Two motor drives stand side by side on a robot's 6 mm steel base and lose heat through their feet. There is no fan. Steel spreads heat poorly, so something better is wanted between them and the base.

Measured from the middle of the pair:
- Each drive's foot is 110 x 36 mm and 3 mm thick; the two stand 46 mm apart, centre to centre, side by side.
- Their 4.5 mm holes lie 49 mm either way along the foot, over M4 threads in the base. The screws are 12 mm long.
- A steel wall stands 62 mm away, beyond one end of the feet.
- Indoors up to 40 °C, dusty.

1,200 are needed a year.

Aluminium 6061 conducts heat about three times as well as the steel below, so a plain plate of it is enough. It measures 114 x 90 mm: 10,260 mm² on the base, against 7,920 mm² under the two feet. One plate for both drives lets a busy one use its neighbour's share.

The thickness is 4 mm. Through it each foot loses only about 0.006 K/W, and the 12 mm screws still reach 5 mm into the base.

Four 4.5 mm holes let the drives' own screws clamp it, so it needs no fixing of its own. It stays 5 mm short of the wall. Laser-cutting gives the outline; tumbling then takes off the burrs, which would hold the faces apart.

The part in CadQuery (millimetres):

```python
"""Heat plate."""

import cadquery as cq

SIDES, ENDS = (-1, 1), (1, -1)  # right then left; front then rear
CLEAR = {3: 3.4, 4: 4.5, 5: 5.5, 6: 6.6, 8: 9.0, 10: 11.0}  # clearance holes of metric screws, by thread size
DRIVE = (86, 36, 106)
DRIVE_YS = (250, 296)
HEAT_T = 4
EAR = 12


def make_heat_plate():
    """Spreads two drives' heat into the base."""
    return (
        cq.Workplane("XY")
        .box(
            DRIVE[0] + 2 * EAR + 4,
            DRIVE_YS[1] - DRIVE_YS[0] + DRIVE[1] + 8,
            HEAT_T,
            centered=(True, True, False),
        )
        .edges("|Z")
        .fillet(5)
        .faces(">Z")
        .workplane(origin=(0, 0, HEAT_T))
        .pushPoints([(i * (DRIVE[0] + EAR) / 2, j * (DRIVE_YS[1] - DRIVE_YS[0]) / 2) for i in ENDS for j in SIDES])
        .hole(CLEAR[4])
    )


result = make_heat_plate()
```
